An optical encoder sits directly behind a dusty friction brake. This part carries its circuit board and keeps dust off the code disc. Volume: 20,000 a year.

The datum is the shaft's axis and the rear face of the brake's steel end plate.

- The plate has a 31 mm bore, free for 2 mm of depth, and three M2.5 threads at 21.5 mm radius, at 60, 180 and 300 degrees. Screws pass through the board into them.
- The board's front face must lie 5.5 mm behind the datum. The board is 1.2 mm thick. At 16.6 mm radius it has a 2 mm hole at 150 degrees and a 2 mm wide radial slot at 330 degrees.
- The sensor must stay within 0.15 mm of its track.
- A 12 mm neck turns on the axis at 3000 rpm. It carries a 26 mm disc that starts 0.4 mm behind the datum.
- Three screw heads, 5 mm across, stand on the plate at 23.2 mm radius, at 90, 210 and 330 degrees.
- The cover is at least 52.7 mm inside.

The board closes the open side, so the base becomes a cup. I mould it in glass-filled PBT, which holds its size when warm or damp.

The cup's wall is 1.2 mm thick at the rim and 5.5 mm high. Its floor lies within the plate's bore and leaves 0.25 mm round the turning neck, a narrow path for dust.

A moulded pilot cannot be trusted to fit a steel bore closely. Mine is 30.6 mm, with six small ribs that stand 0.04 mm over the bore and crush as they centre it. Two 1.95 mm pegs place the board, one in its hole and one in its slot.

Three 5.6 mm posts carry the screws' clamping force straight to the plate. They stand on ears of a 38 mm flange that keeps clear of the screw heads. Cup and posts have 0.75 mm root radii, and the walls lean 1 degree for release.

The part in CadQuery (millimetres):

```python
"""Encoder base."""

import math
import cadquery as cq

LEAD_IN = 0.4
FIT = 0.03  # tolerance for picking the corners to round
STEP_CHAMFER = 0.3
M25_CLEAR = 2.7
COUNTER_BORE = 31
BASE_D, BASE_T, BASE_WALL, BASE_PLAY = 38, 1.5, 1.2, 0.4
EAR_W = 7.4  # leaves a land round the radius at a post's root
CRUSH_RIBS, CRUSH_RIB_D, CRUSH = 6, 1.2, 0.04  # they centre the moulded pilot, however it shrinks
GAP_SEAL = 0.25
POST_R, POST_ANGLE, POST_D, POST_H = 21.5, 60, 5.6, 5.5
BOARD_PEG_R, BOARD_PEG_ANGLE, BOARD_PEG_D, BOARD_PEG_BOSS_D = 16.6, 150, 2, 3
PEG_PLAY = 0.05
CODE_HUB_NECK = 12
BOARD_T = 1.2
HOOD_WALL = 1.5
MOULD_DRAFT = 1
INSIDE_R = HOOD_WALL / 2  # where a moulding's walls meet


def polar(radius, angle):
    return radius * math.cos(math.radians(angle)), radius * math.sin(math.radians(angle))


def ring_of(radius, count, start=0):
    return [polar(radius, start + 360 * k / count) for k in range(count)]


def slope(angle, length):
    return length * math.tan(math.radians(angle))


POSTS = ring_of(POST_R, 3, POST_ANGLE)
BOARD_PEGS = ring_of(BOARD_PEG_R, 2, BOARD_PEG_ANGLE)

pilot, inside, bore = COUNTER_BORE - BASE_PLAY, COUNTER_BORE - 2 * BASE_WALL, CODE_HUB_NECK + 2 * GAP_SEAL
lean, rise = 2 * slope(MOULD_DRAFT, POST_H), POST_H - BASE_T

ears = (
    cq.Workplane("XY")
    .polarArray(POST_R - POST_D / 2, POST_ANGLE, 360, 3)
    .slot2D(POST_D + EAR_W, EAR_W)
    .extrude(BASE_T)
)
base = (
    cq.Workplane("XY")
    .circle(BASE_D / 2)
    .extrude(BASE_T)
    .union(ears)
    .edges("|Z")
    .filter(lambda e: abs(math.hypot(e.Center().x, e.Center().y) - BASE_D / 2) < FIT and abs(e.Center().y) > FIT)
    .fillet(INSIDE_R)
    .cut(cq.Workplane("XY").circle(pilot / 2).extrude(BASE_T))
)

cup = (
    cq.Workplane("XZ")
    .polyline([
        (bore / 2, -BASE_T),
        (pilot / 2 - LEAD_IN, -BASE_T),
        (pilot / 2, -BASE_T + LEAD_IN),
        (pilot / 2, 0),
        ((COUNTER_BORE + lean) / 2, 0),
        (COUNTER_BORE / 2, POST_H),
        (inside / 2, POST_H),
        ((inside - lean) / 2, 0),
        (bore / 2, 0),
    ])
    .close()
    .revolve(360, (0, 0, 0), (0, 1, 0))
)
ribs = (
    cq.Workplane("XY", origin=(0, 0, -BASE_T))
    .polarArray((COUNTER_BORE - CRUSH_RIB_D) / 2 + CRUSH, 0, 360, CRUSH_RIBS)
    .circle(CRUSH_RIB_D / 2)
    .extrude(BASE_T)
    .edges("<Z")
    .chamfer(STEP_CHAMFER)
)
base = base.union(cup).union(ribs)

for places, d in ((POSTS, POST_D), (BOARD_PEGS, BOARD_PEG_BOSS_D)):
    cone = cq.Solid.makeCone(d / 2, d / 2 - slope(MOULD_DRAFT, rise), rise)
    base = base.union(
        cq.Workplane("XY", origin=(0, 0, BASE_T))
        .pushPoints(places)
        .eachpoint(cone, useLocalCoordinates=True)
    )

for x, y in ring_of(COUNTER_BORE / 2, len(BOARD_PEGS), BOARD_PEG_ANGLE):  # where each peg's boss meets the cup
    corner = cq.Vector(x, y, (BASE_T + POST_H) / 2)
    base = base.edges().sort(lambda e: (e.Center() - corner).Length)[:2].fillet(BASE_WALL)

floor, flange = base.faces("+Z").sort(lambda f: f.Center().z).vals()[:2]
roots = [e for root in (floor.outerWire(), *flange.innerWires()) for e in root.Edges()]
base = base.newObject(roots).fillet(INSIDE_R)  # round cup and posts

pegs = (
    cq.Workplane("XY", origin=(0, 0, POST_H))
    .pushPoints(BOARD_PEGS)
    .circle((BOARD_PEG_D - PEG_PLAY) / 2)
    .extrude(BOARD_T)
)
base = base.union(pegs).edges(">Z").chamfer(STEP_CHAMFER)

screw_hole = cq.Solid.makeCone(M25_CLEAR / 2 + slope(MOULD_DRAFT, POST_H), M25_CLEAR / 2, POST_H)
base = base.cut(cq.Workplane("XY").pushPoints(POSTS).eachpoint(screw_hole, useLocalCoordinates=True))

result = base
```
